- Gives four M8 bolts their thread inside the closed box tubes of a rail shuttle's base, where no spanner reaches.
- Bolt centres, from the middle of the pattern: ±40 along the tube, ±22 across it.
- Each bolt is 25 long and first passes a 10 mm outer plate and the tube's 4 mm wall.
- It lies flat against the inside of that wall. The narrowest wall is 72 wide inside, with inner corner radii of 4. It goes in through the tube's open end.
- At two of the six places the bolts come out again for service, from outside only.
- Warm, damp air.
- 720 a year.

The bolts have 25 − 14 = 11 mm left once they are through the outer plate and the wall. A 10 mm plate uses nearly all of that and gives M8 eight turns of thread, so no loose nuts are needed inside the tube.

It is S235, laser-cut and tapped, because it has to be welded to the tube to stay put when a bolt is taken out. The width of 64 is what lies flat between the tube's inner radii: 72 − 2 × 4. A wider plate would ride up on a corner and stand off the wall. The length of 110 leaves 15 mm beyond the bolt centres. The corners have a 3 mm radius. The pattern is symmetrical, so the plate can't go in the wrong way round.

The part in CadQuery (millimetres):

```python
"""Nut plate. It lies inside a tube, behind the wall that carries the 10 mm outer plate"""

import cadquery as cq

CORNER_T = 10
CORNER_BOLT_X = (975, 1055)
CORNER_BOLT_Y = 22

NUT_PLATE_BOLTS = (CORNER_BOLT_X[1] - CORNER_BOLT_X[0], 2 * CORNER_BOLT_Y)

result = (
    cq.Workplane("XY")
    .box(NUT_PLATE_BOLTS[0] + 30, NUT_PLATE_BOLTS[1] + 20, CORNER_T, centered=(True, True, False))
    .edges("|Z")
    .fillet(3)
    .faces(">Z")
    .workplane(origin=(0, 0, CORNER_T))
    .rarray(*NUT_PLATE_BOLTS, 2, 2)
    .hole(8)
)
```
